A robot's column has a removable middle section; without it, the head must fit straight onto the section below. Sizes in mm from this section's lower edge; angles from straight ahead toward the left.

- Both neighbours are octagons, 274 across corners, one corner ahead, with 4 walls.
- Below: upper edge at -2.5, an inside ledge at -17.5. Pockets 14 wide and 1.4 deep in the wall at 22.5°, 112.5°, 202.5° and 292.5°, their upper faces at -12.2. A rib 6 wide stands 2.8 inward at 157.5°, from the ledge up to -4.5.
- Above: the head's edge is at 277.5, and its underside is made for the same ledge, pockets and rib.
- A lead 4.5 thick passes up the rear corner and must be held.
- Load: a bump puts 16 N m on the lower joint.
- It must come off without damage, and no fastening may show.
- Quantity: one.

Because the head must also fit the section below, this piece repeats that section's upper end at its own top and carries the head's kind of lip at its bottom. That fixes both joints; what remains is how they hold.

The lip is 2.5 thick with 0.3 play and stands on the ledge. Four tongues, 12 wide, are cut free by 1.2 slits and rooted 25 above the seam, about 38 from their barbs. Passing the wall bends each by 0.8, a strain of 1.5 × 2.5 × 0.8 / 38² = 0.2%, which PA12 takes repeatedly. A blade through the 2.5 seam presses them in again.

In a bump the rearmost barb holds about 42 N, some 2 outside its tongue's centre. Pull and bending together give 42 / 30 + 42 × 2 / 12.5 = 8 MPa.

The wall is 4 thick. Sintering makes the slits, barbs and pockets in one piece without supports, and it prints upright. A split eye 170 up, in the rear corner, grips the lead.

The model, in build123d:

```python
"""Middle shell."""

import math
from build123d import *

COLUMN_R = 137  # to the corners of the octagon
SHELL_WALL = 4
SEAM_GAP = 2.5
MIDDLE_LENGTH = 275
LIP_DEPTH, LIP_WALL, LIP_PLAY, LEDGE = 15, 2.5, 0.3, 4  # the lock between two sections
CATCH_W, CATCH_SLIT, BARB, BARB_TOP, CATCH_PLAY = 12, 1.2, 0.8, 4.8, 0.5
TONGUE, TONGUE_GAP = 25, 0.8  # a catch is rooted so far above its seam
SEAM_KEY_ANGLE, SEAM_KEY_W = 157.5, 6  # a rib that lets a section on only one way round
LEAD_D, CLIP_Y, CLIP_HEIGHT = 4.5, 124, 170  # the computer's lead, and its clip in each section below the head
UP = (Align.CENTER, Align.CENTER, Align.MIN)
CUT = Mode.SUBTRACT


def polar(radius, angle):
    return radius * math.sin(math.radians(angle)), -radius * math.cos(math.radians(angle))


def around(middle, size):
    return middle - size / 2, middle + size / 2


def block(xs, ys, zs, mode=Mode.ADD):
    with Locations((sum(xs) / 2, sum(ys) / 2, sum(zs) / 2)):
        Box(abs(xs[1] - xs[0]), abs(ys[1] - ys[0]), abs(zs[1] - zs[0]), mode=mode)


def rounds(spots, d, span, mode=Mode.ADD, plane=Plane.XY):
    """Bosses or holes at the spots of a plane, between two levels."""
    with Locations(*[plane.location * Pos(x, y, min(span)) for x, y in spots]):
        Cylinder(d / 2, abs(span[1] - span[0]), align=UP, mode=mode)


def prism(outline, span, plane=Plane.XY, mode=Mode.ADD):
    with BuildSketch(plane.offset(min(span))) as section:
        Polygon(*outline, align=None)
    extrude(section.sketch, abs(span[1] - span[0]), dir=plane.z_dir, mode=mode)


def turned(radius, angle, z=0):
    """A place at a radius and an angle from straight ahead, with its own -y pointing outward."""
    return Location((*polar(radius, angle), z), (0, 0, angle))


FLAT_R = COLUMN_R * math.cos(math.radians(22.5))
LIP_INSET = SHELL_WALL + LIP_PLAY
CATCH_ANGLES = (22.5, 112.5, 202.5, 292.5)


def octagon(inset, zs, mode=Mode.ADD):
    with BuildSketch(Plane.XY.offset(zs[0])) as section:
        RegularPolygon((FLAT_R - inset) * COLUMN_R / FLAT_R, 8)
    extrude(section.sketch, zs[1] - zs[0], mode=mode)


def lip(z):
    """The spigot under a section's wall. It stands on the ledge of the section below, and four sprung barbs hold it down.

    Their tongues cross the seam, where a blade presses them in again.
    """
    end, out, high = z - SEAM_GAP - LIP_DEPTH, FLAT_R - LIP_INSET, LIP_PLAY + BARB
    with BuildPart() as spigot:
        octagon(LIP_INSET, (end, z))
        chamfer(spigot.edges().group_by(Axis.Z)[0], 0.8)
        octagon(0, (z, z + LEDGE))
        octagon(LIP_INSET + LIP_WALL, (end, z + LEDGE), CUT)
    add(spigot.part)
    with Locations(turned(out, SEAM_KEY_ANGLE)):
        block(around(0, SEAM_KEY_W + 1), (-1, LIP_WALL + 1), (end, end + LIP_DEPTH - 1), CUT)
    for angle in CATCH_ANGLES:
        with Locations(turned(out, angle)):
            block(around(0, CATCH_W), (-1, LIP_WALL), (z + 1, z + TONGUE + 6))
            block(around(0, CATCH_W), (-TONGUE_GAP, 0), (z - 1, z + TONGUE), CUT)
            block(around(0, CATCH_W), (-1, LIP_WALL + 1), (end, end + 1), CUT)
            for side in (1, -1):
                block((side * CATCH_W / 2, side * (CATCH_W / 2 + CATCH_SLIT)), (-TONGUE_GAP, LIP_WALL + 1), (end, z + TONGUE), CUT)
        barb = [(out - 1, end + 1.5), (out, end + 1.5), (out + high, end + 4), (out + high, end + BARB_TOP), (out - 1, end + BARB_TOP)]
        prism(barb, around(0, CATCH_W), Plane.XZ.rotated((0, 0, angle - 90)))


def socket(top):
    """The ledge, the key and the four pockets inside a section's upper end."""
    seat, inside = top - LIP_DEPTH, FLAT_R - SHELL_WALL
    with BuildPart() as ledge:
        octagon(0, (seat - LEDGE, seat))
        octagon(LIP_INSET + LIP_WALL, (seat - LEDGE, seat), CUT)
    add(ledge.part)
    half, tip = SEAM_KEY_W / 2, top - 2
    key = [(-half, seat), (half, seat), (half, tip - 2), (half - 1.5, tip), (1.5 - half, tip), (-half, tip - 2)]
    prism(key, (-LIP_PLAY - LIP_WALL, 1), Plane(turned(inside, SEAM_KEY_ANGLE) * Plane.XZ.location))
    for angle in CATCH_ANGLES:
        with Locations(turned(inside, angle)):
            block(around(0, CATCH_W + 2), (-BARB - 0.6, 0.1), (seat + 1, seat + BARB_TOP + CATCH_PLAY), CUT)
        plane = Plane.XZ.rotated((0, 0, angle - 90))
        prism([(inside - 0.1, top - 3.3), (inside + BARB + 0.5, top), (inside - 0.1, top)], around(0, CATCH_W + 2), plane, CUT)


def lead_clip(z):
    """A split eye in the rear corner, which grips the lead."""
    zs = around(z, 8)
    block(around(0, 4), (CLIP_Y, COLUMN_R - SHELL_WALL + 1), zs)
    rounds([(0, CLIP_Y)], LEAD_D + 4.5, zs)
    rounds([(0, CLIP_Y)], LEAD_D, zs, CUT)
    block(around(0, LEAD_D - 1), (CLIP_Y - 6, CLIP_Y), zs, CUT)


with BuildPart() as shell:
    octagon(0, (0, MIDDLE_LENGTH))
    octagon(SHELL_WALL, (0, MIDDLE_LENGTH), CUT)
    lip(0)
    socket(MIDDLE_LENGTH)
    lead_clip(CLIP_HEIGHT)

result = shell.part
```
